Belly skin of a tailless survey drone. Measure x left and y aft from a point 5 mm behind the nose's tip, on the chord plane, where the upper skin meets it. Outside depth: 66 mm at x 0 (y −5 to 807), 55 at x 160 (y 21 to 668), 21 at x 280, where the wings begin. Frames at y 183, 245, 278, 418 and 575 and a keel on the centre line, which ends at y 420, are bonded inside and trap rain. Four landing pads press on it with about 1 kN each, directly under framing.

These pass through: a hook 3 mm thick and 46 long at y 218; a 91 mm camera at (92, 333); a switch recess 72 x 48, corners 12, at (−150, 216); a 4 mm probe in the nose, 8 below the plane; M5 set screws, turned from below, at (±267, 135); posts of 6.4, 8 and 6.4 mm at x 50, 78 and 106, y 398.

We make 60 a year and cannot laminate.

A skin over 800 mm long, at 60 a year and without laminating, points to formed sheet. I vacuum-form 1.0 mm PC-ABS over one mould. The shell is widest on the chord plane, so it lifts off without undercuts. The pads' force goes through the sheet into the framing above, so the skin needs no thickening there.

A router trims the edge and the large openings. The camera's well is 100 mm, which leaves 4.5 mm all round. The hook's slot is 50 x 6.4 mm with round ends. The switch opening keeps its 12 mm corners, which a cutter follows easily.

The small holes are drilled in a jig, so that they line up with what lies behind them: 5.5 mm for the set screws, 0.6 mm over size for the three posts, and 4.3 mm for the probe. Ten 5 mm drains stand close to the frames, because each frame dams its own bay. Paint finishes the outside.

CAD program (build123d, mm):

```python
"""Lower shell."""

import math
from bisect import bisect
from functools import cache
from build123d import *

ROOT, PANEL, SEAM = 280, 1104, 0.4  # centre line to the root seam; root seam to tip seam; gap at the root
DIHEDRAL = 3.8
ROOT_NOSE, ROOT_CHORD = 73, 356
FLARE = 14
WING_TOP, WING_BOTTOM = 0.055, 0.057  # of the chord
SKIN = 1.0
BODY = [(0, -5, 807, 72, 65, 0), (40, -3.5, 799, 71, 64.5, 0), (80, 2, 773, 68, 63, 0), (120, 10, 730, 63, 60, 0), (160, 21, 668, 55.5, 54, 0),
        (190, 31, 604, 46, 46, 0.05), (215, 41, 535, 35.5, 36, 0.3), (235, 50, 488, 27.5, 28, 0.6), (255, 59.5, 457, 22.5, 23.3, 0.87),
        (ROOT, ROOT_NOSE, ROOT_NOSE + ROOT_CHORD + FLARE, ROOT_CHORD * WING_TOP, ROOT_CHORD * WING_BOTTOM, 1), (305, 86, 442, 19.5, 20, 1)]
STEPS = (0, 0.14, 0.28, 0.42, 0.56, 0.7, 0.8, 0.9, 1)
PROFILE = {("body", 1): (0, 0.26, 0.53, 0.8, 0.99, 0.91, 0.67, 0.35, 0), ("body", -1): (0, 0.34, 0.65, 0.89, 1, 0.95, 0.77, 0.43, 0),
           ("wing", 1): (0, 0.31, 0.61, 0.88, 1, 0.79, 0.52, 0.24, 0), ("wing", -1): (0, 0.33, 0.63, 0.88, 1, 0.89, 0.66, 0.35, 0)}
THICK_PLY = 4
JOINER_Y = 262
JOINER_Z = -1
FRONT_BULKHEAD, REAR_BULKHEAD, TAIL_BULKHEAD = 183, 418, 575
SPAR_BOX = 27.2
BOX_WEB_PLY = 6
SPAR_BULKHEAD, BOX_WEB = JOINER_Y + (SPAR_BOX + THICK_PLY) / 2, JOINER_Y - (SPAR_BOX + BOX_WEB_PLY) / 2
HOOK_Y = 218
HOOK_SLOT = (50, 6.4)
DRAIN_D = 5
DRAINS = [*[(x, y) for x in (-10, 10) for y in (FRONT_BULKHEAD - 6, BOX_WEB - 8, SPAR_BULKHEAD - 7, SPAR_BULKHEAD + 7)], (0, REAR_BULKHEAD + 6), (0, TAIL_BULKHEAD + 6)]
PIN_Y = 335
PIN_Z = -1.5
LOCK_Y = 135
PLUG_Y = 302
LOCK_BUSH = (22, 20)
LOCK_AT = 14.6
LOCK_KEY_HOLE = 5.5
TURRET_X = 92
TURRET_Y = 333
WELL_D = 100
LIFT_RODS = (50, 106)
LIFT_ROD_Y = 398
KEEPER_POST = 8
KEEPER_PEG = 6.4
KEEPER_SEAT_Z = -62
KEEPER_PLAY = 0.6
SWITCHES = (72, 48)
SWITCHES_R = 12
SWITCHES_AT = (-150, 216)
PROBE_D = 4
PROBE_Z = -8


def tan(degrees):
    return math.tan(math.radians(degrees))


def spaced(a, b, count):
    return [a + (b - a) * k / (count - 1) for k in range(count)]


def curve(xs, ys):
    """The natural cubic spline through a table, as a function."""
    n, h = len(xs), [b - a for a, b in zip(xs, xs[1:])]
    m, gain = [0.0] * n, [0.0] * n
    for i in range(1, n - 1):
        pivot = 2 * (h[i - 1] + h[i]) - h[i - 1] * gain[i - 1]
        gain[i] = h[i] / pivot
        m[i] = (6 * ((ys[i + 1] - ys[i]) / h[i] - (ys[i] - ys[i - 1]) / h[i - 1]) - h[i - 1] * m[i - 1]) / pivot
    for i in range(n - 2, 0, -1):
        m[i] -= gain[i] * m[i + 1]

    @cache
    def at(x):
        i = min(max(bisect(xs, x) - 1, 0), n - 2)
        a, b = (xs[i + 1] - x) / h[i], (x - xs[i]) / h[i]
        return a * ys[i] + b * ys[i + 1] + ((a**3 - a) * m[i] + (b**3 - b) * m[i + 1]) * h[i] ** 2 / 6

    return at


def curves(rows):
    """One spline for each column of a table, over its first column."""
    first, *others = zip(*rows)
    return [curve(first, column) for column in others]


SHAPE = {key: curve(STEPS, heights) for key, heights in PROFILE.items()}
BODY_LINES = curves([(-row[0], *row[1:]) for row in BODY[:0:-1]] + BODY)
BODY_STATIONS = spaced(-ROOT - 6, ROOT + 6, 45)
WING_STATIONS = [-6 + (PANEL + 12) * (0.22 * t + 0.78 * t * t) for t in spaced(0, 1, 25)]


def body(x, u, side):
    """(y, z) on the body's outside at station x. u runs from nose to tail; side 1 is the top, -1 the belly, 0 the parting."""
    nose, tail, top, bottom, share = (line(x) for line in BODY_LINES)
    rise = side and (1 - share) * SHAPE["body", side](u) + share * SHAPE["wing", side](u)
    return nose + (tail - nose) * u * u, side * ((top if side > 0 else bottom) * rise + SKIN)


def under(form, x, u, side, depth):
    """(y, z) at a depth under the outside, measured square to it."""
    (y, z), (ya, za), (yb, zb), (yx, zx) = form(x, u, side), form(x, u - 1e-4, side), form(x, u + 1e-4, side), form(x + 0.01, u, side)
    run = math.hypot(yb - ya, zb - za)
    ny, nz = side * (zb - za) / run, -side * (yb - ya) / run
    depth *= math.hypot(1, ((yx - y) * ny + (zx - z) * nz) / 0.01)
    return y + ny * depth, z + nz * depth


@cache
def height(form, x, y, side, depth=0):
    """z over a point of the plan, at a depth under the outside."""
    low, high = 0.0, 1.0
    for _ in range(18):
        u = (low + high) / 2
        at, z = under(form, x, u, side, depth)
        low, high = (u, high) if at < y else (low, u)
    return z


def on_skin(form, x, y, side):
    """A place on the outside, with z pointing out of it."""
    slope_x = height(form, x + 1, y, side) - height(form, x - 1, y, side)
    slope_y = height(form, x, y + 1, side) - height(form, x, y - 1, side)
    return Location(Plane((x, y, height(form, x, y, side)), x_dir=(2, 0, slope_x), z_dir=Vector(-slope_x, -slope_y, 2) * side))


def profile(form, x, side, depth=0, start=0, end=1, count=21):
    """The line of one surface at station x."""
    points = [(x, *under(form, x, u, side, depth)) for u in spaced(start, end, count)]
    if depth and end == 1:  # the inside ends on the parting
        points[-1] = (x, *form(x, 1, 0))
    return Edge.make_spline(points, parameters=list(range(count)))


def lines(*points):
    return [Edge.make_line(a, b) for a, b in zip(points, points[1:])]


def stations(form):
    return BODY_STATIONS if form is body else WING_STATIONS


@cache
def half_shell(form, side):
    """An upper or lower skin before it is trimmed. The two meet on a narrow land at the nose."""
    sections = []
    for x in stations(form):
        outer, inner = profile(form, x, side), profile(form, x, side, SKIN)
        land = [(x, (edge @ 0).Y, 0) for edge in (inner, outer)]
        sections.append(Wire([outer, *lines(outer @ 1, inner @ 1), inner, *lines(inner @ 0, *land, outer @ 0)]))
    return Solid.make_loft(sections)


def prism(plan):
    """An outline in plan, drawn up and down through the whole aircraft."""
    return Solid.extrude(plan.moved(Pos(0, 0, -100)), (0, 0, 200))


def rounded(width, length, radius, at=Location()):
    plan = Face.make_rect(width, length)
    return plan.fillet_2d(radius, plan.vertices()).moved(at)


def disc(d, at=(0, 0)):
    return Face(Wire.make_circle(d / 2)).moved(Pos(*at))


def other(place):
    """The place of a piece's mirror image on the right side."""
    plane, flip = Plane(place), lambda v: Vector(-v.X, v.Y, v.Z)
    return Location(Plane(flip(plane.origin), x_dir=-flip(plane.x_dir), z_dir=flip(plane.z_dir)))


def pair(*places):
    """The places on the left, and then those on the right, of a piece that is symmetric about its own x-z plane."""
    return [*places, *(other(place) * Rot(0, 0, 180) for place in places)]


WING = Pos(ROOT, 0, 0) * Rot(0, -DIHEDRAL, 0)
INWARD = Rot(0, -90, 0)
AFT = Rot(-90, 0, 0)
FLIP = Rot(180, 0, 0)
AT_JOINER, AT_PIN, AT_LOCK, AT_PLUG = (Pos(0, y, z) for y, z in ((JOINER_Y, JOINER_Z), (PIN_Y, PIN_Z), (LOCK_Y, 0), (PLUG_Y, PIN_Z)))
BODY_BUSH = Pos(SEAM / 2, 0, 0) * INWARD
LOCK = AT_LOCK * BODY_BUSH * Pos(0, 0, LOCK_AT) * INWARD  # on the axis of the wing's front pin, which the M5 set screw locks; z points down the screw
KEEPER = Pos(sum(LIFT_RODS) / 2, LIFT_ROD_Y, KEEPER_SEAT_Z)
SHELL_HALF = {1: ROOT + SEAM - 0.1 - (ROOT_CHORD * WING_TOP + SKIN) * tan(DIHEDRAL), -1: ROOT + SEAM - 0.1}  # just clear of the wing skins
HOOK_CUTOUT = rounded(HOOK_SLOT[1], HOOK_SLOT[0], HOOK_SLOT[1] / 2 - 0.05, Pos(0, HOOK_Y))
WELL_CUTOUT = disc(WELL_D, (TURRET_X, TURRET_Y))
SWITCH_CUTOUT = rounded(*SWITCHES, SWITCHES_R, Pos(*SWITCHES_AT))
KEEPER_POSTS = [(KEEPER.position.X, KEEPER_POST), *[(x, KEEPER_PEG) for x in LIFT_RODS]]
BELLY_HOLES = [*[(on_skin(body, *at, -1), DRAIN_D) for at in DRAINS], *[(place * Pos(0, 0, LOCK_BUSH[0]), LOCK_KEY_HOLE) for place in pair(WING * LOCK)],
               *[(Pos(x, LIFT_ROD_Y, height(body, x, LIFT_ROD_Y, -1)) * FLIP, d + KEEPER_PLAY) for x, d in KEEPER_POSTS]]

with BuildPart() as shell:
    add(half_shell(body, -1))
    Box(2 * SHELL_HALF[-1], 2000, 200, mode=Mode.INTERSECT)
    add([prism(plan) for plan in (HOOK_CUTOUT, WELL_CUTOUT, SWITCH_CUTOUT)], mode=Mode.SUBTRACT)
    add([Solid.make_cylinder(d / 2, 10).moved(place * Pos(0, 0, -6)) for place, d in BELLY_HOLES], mode=Mode.SUBTRACT)
    with Locations(Pos(0, 0, PROBE_Z) * AFT):
        Cylinder(PROBE_D / 2 + 0.15, 20, mode=Mode.SUBTRACT)

result = shell.part
```
